An open belt loop runs the full height of a robot arm, beside its right wall. Cover it so that hands and hoses stay out.

Datum: that wall (x = 0, outward) and the line through the pulleys' centres (y = 0, rearward). Pulleys reach 34 mm to front and rear, and their screws stand out to x = 72.5. The arm's end plates, each 15 mm thick, have outer faces 1,720 mm apart; their outer front corner, rounded to a radius of 3 mm, is at x = 75.8, y = -46.8, and they can be tapped. So can the wall at y = 0, where the arm's rear wall, 12 mm thick, lies behind it.

Three things pass the cover as the arm moves. A clamp grips the front run; its face is at y = -42, and it leaves forward between x = 13 and 23. A fixed plate stands behind, from y = 46, and a belt holder reaches from it to x = 69. A fixed cheek stands outside, from x = 80 and from y = 28 rearward.

The cover rides up and down at up to 1.2 m/s, and sideways with the whole arm at up to 1.6 m/s; if the arm overruns sideways, a shock absorber stops it within 30 mm. The robot works overhead, inside the press's fence. Quantity: 120 a year.

Both runs must stay reachable for their clamps, so the cover can't be a closed box. It is an angle of 1.2 mm DC01, laser-cut, bent once and powder-coated, 1,720 mm long so that it ends flush with the end plates. It guards the front and the right only: fingers still fit through the 25 mm slot between the wall and the front leaf, and a hand through the open back, 76 mm wide. The cover alone doesn't keep hands out, so the fence has to keep people away while the robot runs. Hoses fit through both gaps too, so any nearby have to be tied down where they can't reach them.

The front leaf is 52 mm wide and starts at x = 25, which leaves 2 mm beside the passing clamp and about 5 mm in front of its face. The side leaf is 90 mm deep and stops at y = 42, 4 mm short of the fixed plate. Inside it, the pulley screws have 3.3 mm of room. Outside it, the cheek passes 3 mm away.

Thin sheet keeps the cover to about 2.3 kg on a moving axis. The bend keeps it from bowing, but not from twisting. When the shock absorber stops the arm from 1.6 m/s in 30 mm, at 43 m/s², the side leaf's 1.45 kg pull with 62 N, 45 mm off the bend. If the sheet were held only at its ends, a steady pull would push its rear edge out by 62 × 45 × 1,705 / (8 × 80,000 × 81) × 90 = 8 mm. This one comes suddenly, so the edge would swing up to twice as far, 16 mm, and strike the cheek.

So two posts hold the side leaf between the ends, at about one third and two thirds of the height, 575 mm from either end. An M5 button screw goes through the leaf into each. The posts stand on the wall at y = 0, between the belt's runs and 12 mm clear of the clamps' screws; the button screws' heads lie 23 mm ahead of the cheek. With a third of the span, the swing falls to a ninth, about 2 mm, and the edge clears the cheek by about 1 mm.

The posts are asked of the arm's designer: round aluminium bar, 10 mm thick and 75.8 mm long, tapped M5 at both ends. Each is held by an M5 x 20 set screw with threadlocker, in a tapped hole 12 mm deep in the wall.

Besides the two in the posts, six M5 button screws hold it, three in the edge of each end plate: two through the side and one through the front, so both leaves are held at both ends.

The model, in build123d, of the sheet with all its screw holes; the two posts are pieces of their own:

```python
"""Belt cover, drawn in the robot's coordinates: the brief's wall lies at x = 55 and its line through the pulleys' centres at y = -846; z runs up the arm."""

import functools
import math
from collections import namedtuple
from build123d import *

X, Y, Z = Vector(1, 0, 0), Vector(0, 1, 0), Vector(0, 0, 1)
CUT = Mode.SUBTRACT
ARM_X = -200
Metric = namedtuple("Metric", "pitch clear sink head key")
METRIC = {3: Metric(0.5, 3.4, 6.5, 5.5, 2.5), 4: Metric(0.7, 4.5, 8, 7, 3), 5: Metric(0.8, 5.5, 9.5, 8.5, 4),
          6: Metric(1, 6.6, 11, 10, 5), 8: Metric(1.25, 9, 14, 13, 6), 10: Metric(1.5, 11, 17.5, 16, 8),
          12: Metric(1.75, 13.5, 20, 18, 10), 16: Metric(2, 17.5, 26, 24, 14), 20: Metric(2.5, 22, 33, 30, 17)}
CLINCH = {3: (4.2, 6.3, 1.5), 4: (5.4, 7.9, 2), 6: (8.7, 11, 4)}  # self-clinching nuts: shank, body, height
LINK_PITCH = 50
LINK_H = 45
LINK_BAR = 3.5
LINK_BEND = 28
LINK_SOLE = LINK_H / 2 + 2.5  # from an end link's pins to the face that it is screwed to
BROAD_CHAIN, SLIM_CHAIN = 95, 57
SHEET = 2
KICK_Z = (938, 1168)
STAGE_Z = (712, 2402)
END_T = 15
COVER_X, COVER_Y, COVER_T = (80, 132), (-894, -804), 1.2
DOUBLER_Y, COVER_POST = -846, 575  # two posts stand on the line through the pulleys' centres, so far from the cover's ends


def rods(points, way, d, length, start=0, mode=Mode.ADD):
    with Locations(*[Plane(Vector(p) + way * start, z_dir=way) for p in points]):
        Cylinder(d / 2, length, align=(Align.CENTER, Align.CENTER, Align.MIN), mode=mode)


def holes(points, way, d, depth, start=0):
    rods(points, way, d, depth, start, CUT)


def tapped(points, way, d, depth, start=0):
    """A blind thread, with the tap drill running on under it."""
    holes(points, way, d, depth, start)
    holes(points, way, d - METRIC[d].pitch, depth + 2 * METRIC[d].pitch, start)


def outline(plane, corners):
    """A polygon; a third number rounds that corner."""
    with BuildSketch(plane) as sketch:
        with BuildLine():
            ends = []
            for a, b, c in zip([corners[-1], *corners], corners, [*corners[1:], corners[0]]):
                corner = Vector(*b[:2])
                back, on = (Vector(*a[:2]) - corner).normalized(), (Vector(*c[:2]) - corner).normalized()
                radius, half = b[2] if len(b) > 2 else 0, math.radians(back.get_angle(on)) / 2
                ends.append((corner + back * radius / math.tan(half), corner + on * radius / math.tan(half)))
                if radius:
                    ThreePointArc(ends[-1][0], corner + (back + on).normalized() * (radius / math.sin(half) - radius), ends[-1][1])
            for (_, start), (end, _) in zip(ends, [*ends[1:], ends[0]]):
                if (end - start).length > 1e-6:
                    Line(start, end)
        make_face()
    return sketch.sketch


def prism(axis, span, corners, mode=Mode.ADD):
    """An outline in the other two coordinates, extruded along an axis."""
    low, high = sorted(span if isinstance(span, tuple) else (-span, span))
    plane = Plane.YZ.offset(low) if axis == X else Plane.XZ.offset(-low) if axis == Y else Plane.XY.offset(low)
    extrude(outline(plane, corners), high - low, dir=axis, mode=mode)


def beside(path, by):
    """A path moved to its left, with its corner radii made concentric."""
    ways = [(Vector(*b[:2]) - Vector(*a[:2])).normalized() for a, b in zip(path, path[1:])]
    moved = []
    for point, before, after in zip(path, [ways[0], *ways], [*ways, ways[-1]]):
        at = Vector(*point[:2]) + Z.cross(before + after) * by / (1 + before.dot(after))
        moved.append((at.X, at.Y, point[2] - math.copysign(by, before.cross(after).Z)) if len(point) > 2 else (at.X, at.Y))
    return moved


def folded(path, thickness):
    """The section of a bent sheet that lies to the left of a path."""
    return [*path, *beside(path, thickness)[::-1]]


def frame(origin, x, z):
    return Plane(origin, x_dir=x, z_dir=z).location


def point(place, *at):
    return (place * Pos(*at)).position


def heading(place, way):
    return point(place, *way) - place.position


class Screws:
    """A set of screws: where their heads bear, the way they go in, how much they clamp and how deep the heads are sunk."""

    def __init__(self, d, length, heads, way, grip, sunk=0, kind="Cap screw"):
        self.d, self.length, self.heads, self.way = d, length, [Vector(h) for h in heads], way
        self.grip, self.sunk, self.kind = grip, sunk, kind

    def at(self, place):
        return Screws(self.d, self.length, [point(place, *h) for h in self.heads], heading(place, self.way), self.grip, self.sunk, self.kind)

    def clear(self, d=0):
        holes(self.heads, self.way, d or METRIC[self.d].clear, self.grip + 0.5, -0.5)
        if self.sunk:
            holes(self.heads, -self.way, METRIC[self.d].sink, self.sunk)

    def tap(self, through=0):
        if through:
            holes(self.heads, self.way, self.d, through, self.grip)
        else:
            tapped(self.heads, self.way, self.d, math.ceil(self.length - self.grip + 2 * METRIC[self.d].pitch), self.grip)

    def clinch(self, sheet):
        holes(self.heads, self.way, CLINCH[self.d][0], sheet, self.grip)

    def threads(self, depth):
        return [thread(self.d, h + self.way * self.grip, h + self.way * (self.grip + depth)) for h in self.heads]


def thread(d, start, end, male=False, pitch=None):
    return {"male": male, "d": d, "pitch": pitch or METRIC[d].pitch, "from": list(start), "to": list(end)}


def buttons(d, length, heads, way, grip):
    return Screws(d, length, heads, way, grip, kind="Button screw")


SIDES = (-1, 1)


class Chain:
    """A chain of count links from a fixed first link to a last link, whose pin lies at (reach, height)."""

    def __init__(self, name, width, place, count, reach, height, feet):
        self.name, self.width, self.place, self.count, self.reach, self.height, self.feet = name, width, place, count, reach, height, feet

    def lay(self, start, sag):
        """The hinge angles, and each link's pin and heading, when the bend begins at link start and falls short of a half turn by sag."""
        end = start + (180 - sag) / LINK_BEND
        angles = [LINK_BEND * max(0, min(i + 1, end) - max(i, start)) for i in range(self.count - 1)] + [sag]
        links, x, z, turn = [], 0, 0, 0
        for angle in angles:
            turn += angle
            links.append((x, z, turn))
            x, z = x + LINK_PITCH * math.cos(math.radians(turn)), z + LINK_PITCH * math.sin(math.radians(turn))
        return angles, links

    def pose(self, travel=0):
        """The chain as it lies when its moving end has gone so far toward the bend."""
        start, sag = ((self.reach + travel) / LINK_PITCH + self.count - 180 / LINK_BEND) / 2, 0
        for _ in range(40):
            (x, z, _), (x1, z1, _), (x2, z2, _) = (self.lay(start + a, sag + b)[1][-1] for a, b in ((0, 0), (1e-4, 0), (0, 1e-4)))
            dx, dz, det = self.reach + travel - x, self.height - z, ((x1 - x) * (z2 - z) - (x2 - x) * (z1 - z)) / 1e-4
            start, sag = start + (dx * (z2 - z) - dz * (x2 - x)) / det, sag + (dz * (x1 - x) - dx * (z1 - z)) / det
        return self.lay(start, sag)

    @functools.cached_property
    def links(self):
        return [self.place * Pos(x, 0, z) * Rot(0, -turn, 0) for x, z, turn in self.pose()[1]]

    def screws(self, end, packing=0):
        """The screws of the first (0) or last (-1) link."""
        side = self.feet[end]
        heads = [(LINK_PITCH / 2, s * (self.width / 2 - 14), side * (LINK_H / 2 - LINK_BAR)) for s in SIDES]
        return buttons(4, 12, heads, Z * side, LINK_SOLE - LINK_H / 2 + LINK_BAR + packing).at(self.links[end])


TRAVERSE_CHAIN = Chain("traverse chain", BROAD_CHAIN, Pos(1480, 410, 693), 38, -1360, 274, (-1, 1))
KICK_CHAIN = Chain("kick chain", SLIM_CHAIN, frame((42, 345, 1400), Y, -Z), 39, -690, 1400 - KICK_Z[1] - SHEET - LINK_SOLE, (1, -1))
LIFT_CHAIN = Chain("lift chain", SLIM_CHAIN, frame((-210, -958, 1290), Z, X), 35, 1150, 207, (-1, -1))
END_LEVELS = [z + s * END_T / 2 for z, s in zip(STAGE_Z, SIDES)]
COVER_SCREWS = [buttons(5, 12, [(COVER_X[1], y, z) for y in (-860, -820) for z in END_LEVELS], -X, COVER_T),
                buttons(5, 12, [(95, COVER_Y[0], z) for z in END_LEVELS], Y, COVER_T)]
COVER_POST_SCREWS = buttons(5, 12, [(COVER_X[1], DOUBLER_Y, z - s * (COVER_POST - END_T)) for z, s in zip(STAGE_Z, SIDES)], -X, COVER_T)  # they keep the side leaf from twisting
ARM = Pos(ARM_X, 0, 0)
HERE = Location()


def datum(body):
    return HERE if body == "frame" or body.startswith(TRAVERSE_CHAIN.name) else ARM


def chain_bodies(chain, fixed, moving):
    return [fixed, *(f"{chain.name} {i}" for i in range(1, chain.count - 1)), moving]


CHAIN_ENDS = {TRAVERSE_CHAIN: ("frame", "carriage"), KICK_CHAIN: ("carriage", "kick beam"), LIFT_CHAIN: ("kick beam", "second stage")}


def waypoint(body, at, way):
    return [body, [round(v, 2) for v in at], [round(v, 4) for v in way]]


def through(chain, across, row):
    """A lane through every link of a chain."""
    names = chain_bodies(chain, *CHAIN_ENDS[chain])
    return [waypoint(body, point(datum(names[0]) * link, LINK_PITCH / 2, across, row), heading(link, X)) for body, link in zip(names, chain.links)]


with BuildPart() as piece:
    prism(Z, (STAGE_Z[0] - END_T, STAGE_Z[1] + END_T), folded([(COVER_X[0], COVER_Y[0]), (COVER_X[1], COVER_Y[0], 2 * COVER_T + 1), (COVER_X[1], COVER_Y[1])], COVER_T))
    for screws in (*COVER_SCREWS, COVER_POST_SCREWS):
        screws.clear()

result = piece.part
```
